Inside the rubber heel of a cable connector, a steel pulling eye needs a foot that spreads its load into the rubber.

- The eye is a 5 mm plate of stainless 304, 36 mm high with 2.5 mm corner radii, that butts square on the middle of this part's front face and is joined along both its sides. Leave 4 mm free beside it for that.
- Outward pull through the eye: 2,224 N.
- Rubber bonded to steel starts to open voids at about 4.2 MPa; stay under 2.5 MPa on the bonded face.
- Room in the heel: 44 mm across and 3.5 mm deep behind the eye.
- The rubber is injected round it hot, and the connector may later stand in water.

Quantity: 50,000 a year.

The pull has to leave the steel over a wide face, so the foot is a disc, 38 mm across. Less its two holes, it bonds over 1,078 mm², and 2,224 N gives 2.1 MPa, about half of what opens voids.

It is 3 mm thick. Each half carries 1,112 N, centred about 5.4 mm from the eye's side. Over the 31 mm where the eye touches, that gives 1,112 × 5.4 / (31 × 3² / 6) = 129 MPa, around 0.6 of yield for stainless 304. The same steel as a stainless eye welds readily and resists the wet.

Two 6 mm holes, centred 11 mm either side of the middle, let rubber run through and lock front to back. Their edges stay 5.5 mm from the eye, which leaves room for the weld, and 5 mm from the rim. Holes and outline are stamped in one stroke.

CAD program (build123d, mm):

```python
"""Anchor plate. It spreads the eye's pull over the whole heel; the rubber is bonded to it and runs through its holes.

The origin is where the connector's probe axis crosses its cable axis, 28 mm behind the middle of the front face. That face looks along +X, and the eye's height runs along Z.
"""

from build123d import *

ANCHOR_X, ANCHOR_D, ANCHOR_T, ANCHOR_HOLE, ANCHOR_PITCH = 28, 38, 3, 6, 22  # the eye's welded foot, bonded into the heel at 2.1 MPa under the proof load

with BuildPart() as plate:
    with BuildSketch(Plane.YZ.offset(ANCHOR_X)):
        Circle(ANCHOR_D / 2)
        with GridLocations(ANCHOR_PITCH, 0, 2, 1):
            Circle(ANCHOR_HOLE / 2, mode=Mode.SUBTRACT)
    extrude(amount=-ANCHOR_T)

result = plate.part
```
